- The free side of a fork at the foot of a steering cylinder. It supports the outer end of the cylinder's pin.
- The pin is a shoulder screw, 25 mm in diameter, square to the cheek. Its head bears outside.
- Two walls carry the cheek. From the pin's axis they are centred at ±40 mm, 12.7 mm thick, and run from 45 mm behind to 35 mm ahead.
- Load along the cylinder: 25 kN of push or 19 kN of pull, of which the cheek takes half.
- The shoulder is 50 mm long and also passes the 30 mm eye.
- Salty, damp air. Four per vehicle, so 16 a year.

The shoulder leaves 20 mm beyond the eye, so a 19.05 mm plate uses nearly all of it. The pin then bears on the hole with 26 MPa (12.5 kN over 25 × 19 mm), which keeps the hole from wearing oval as the load reverses.

Lengthwise the cheek matches the walls, 80 mm. That leaves 22.5 mm of metal ahead of the hole and 32.5 behind. Across, it is 112 mm wide and stands almost 10 mm past each wall, as a ledge for the fillet weld. The corners are rounded to 6 mm.

I use 316 plate, which welds to stainless walls and stands the salt. The outline is laser-cut. The hole is drilled and reamed to 25 mm, because a cut edge is too rough for a close pin.

The part in CadQuery (millimetres):

```python
"""Servo cheek."""

import cadquery as cq

T19 = 19.05
SERVO_PIN_D = 25
SERVO_FORK_X = (-45, 35)
SERVO_WEB_Y = 40


def make_servo_cheek():
    x0, x1 = SERVO_FORK_X
    return (
        cq.Workplane("XY")
        .center((x0 + x1) / 2, 0)
        .rect(x1 - x0, 2 * (SERVO_WEB_Y + 16))
        .extrude(T19)
        .edges("|Z")
        .fillet(6)
        .cut(cq.Workplane("XY").circle(SERVO_PIN_D / 2).extrude(T19))
    )


result = make_servo_cheek()
```
